This little link joins a measuring lever to the plunger of a dial gauge inside a hardness tester.

Heights are from the top of the plunger, on its axis. The plunger moves only up and down, by up to 6.5 mm, and has an M2 thread 6 mm deep in its top. A lock nut 1.6 mm high goes on it. The upper side of the lever's forked steel tip is 17 mm above the plunger. The fork's slot is 2.2 mm wide and open toward the lever's end. As the lever lifts, its tip tilts by about 5° and shifts about 1 mm along the slot; neither may push the plunger sideways.

A spring draws the plunger down, so the link hangs on the fork with about 1 N. It should come off the fork without tools. The space is enclosed. Annual quantity 1,000.

The link only pulls, but its upper end must allow for tilt and shift. A 5 mm ball resting on the slot's two edges does both: it rolls as the fork tilts and slides along the slot.

On a 2.2 mm slot the ball's centre stands √(2.5² − 1.1²) = 2.2 mm above the fork. That puts it 17 + 2.2 = 19.2 mm above the plunger.

The shank is 2 mm thick, which leaves 0.1 mm each side in the slot. With 1 N on about 2 mm² of thread the stress is 0.5 MPa, so it can be this slender. The M2 thread is 7 mm long: 4 mm goes into the plunger, and 3 mm above it takes the lock nut.

The ball cannot pass through the slot, and the plunger cannot move toward the slot's open end, so the link comes off the fork only by being unscrewed. A hexagon lock nut would need a 4 mm spanner first. The plunger's designer is therefore asked for a knurled nut, 8 mm across and still 1.6 mm high, tightened by hand; the 3 mm of thread leaves it 1.4 mm to slacken. The link is then turned out of plunger and nut by its ball, and lifts out through the slot. Until that nut replaces the hexagon one, the link does not come off the fork without tools.

Ball and shank are turned in one piece from brass, which cuts cleanly at this size and slides well on the steel fork. The shank is turned in a single cut, while the full bar still supports it.

CAD program (build123d, mm):

```python
"""Connecting rod."""

from math import sqrt
from build123d import *

BREAK = 0.5
GAUGE_Z = 572
FINGER_Z = (2, 6)
FINGER_SLOT = 2.2
LINK_D = 2
LINK_BALL_D = 5
LINK_THREAD = 4
DIAL_Z = 530
PLUNGER_TOP = 31
LINK_L = GAUGE_Z + FINGER_Z[1] + sqrt(LINK_BALL_D**2 - FINGER_SLOT**2) / 2 - DIAL_Z - PLUNGER_TOP


def outline(corners, plane=Plane.XY):
    """A closed sketch through (u, v) or (u, v, corner radius)."""
    with BuildSketch(plane) as sketch:
        points = [tuple(c)[:2] for c in corners]
        area = sum(a[0] * b[1] - b[0] * a[1] for a, b in zip(points, points[1:] + points[:1]))
        Polygon(*(points if area > 0 else points[::-1]), align=None)
        for u, v, *radius in corners:
            if radius and radius[0]:
                fillet(sketch.vertices().sort_by_distance((u, v, 0))[0], radius[0])
    return sketch.sketch


def turn(corners, mode=Mode.ADD):
    """Revolves a half section of (radius, z) about z."""
    revolve(outline(corners, Plane.XZ), Axis.Z, mode=mode)


def turn_steps(*steps, z=0, bore=0, edge=BREAK):
    """A turned body of (diameter, length) steps from z upward, with its outer corners chamfered."""
    corners = [(bore / 2, z)]
    for k, (d, length) in enumerate(steps):
        below, above = steps[k - 1][0] if k else bore, steps[k + 1][0] if k + 1 < len(steps) else bore
        first, last = min(edge, (d - below) / 5), min(edge, (d - above) / 5)
        corners += [(d / 2 - first, z), (d / 2, z + first)] if first > 0 else [(d / 2, z)]
        z += length
        corners += [(d / 2, z - last), (d / 2 - last, z)] if last > 0 else [(d / 2, z)]
    turn([*corners, (bore / 2, z)])


with BuildPart() as rod:
    turn_steps((LINK_D, LINK_THREAD + LINK_L), z=-LINK_THREAD, edge=0.3)
    with Locations((0, 0, LINK_L)):
        Sphere(LINK_BALL_D / 2)

result = rod.part
```
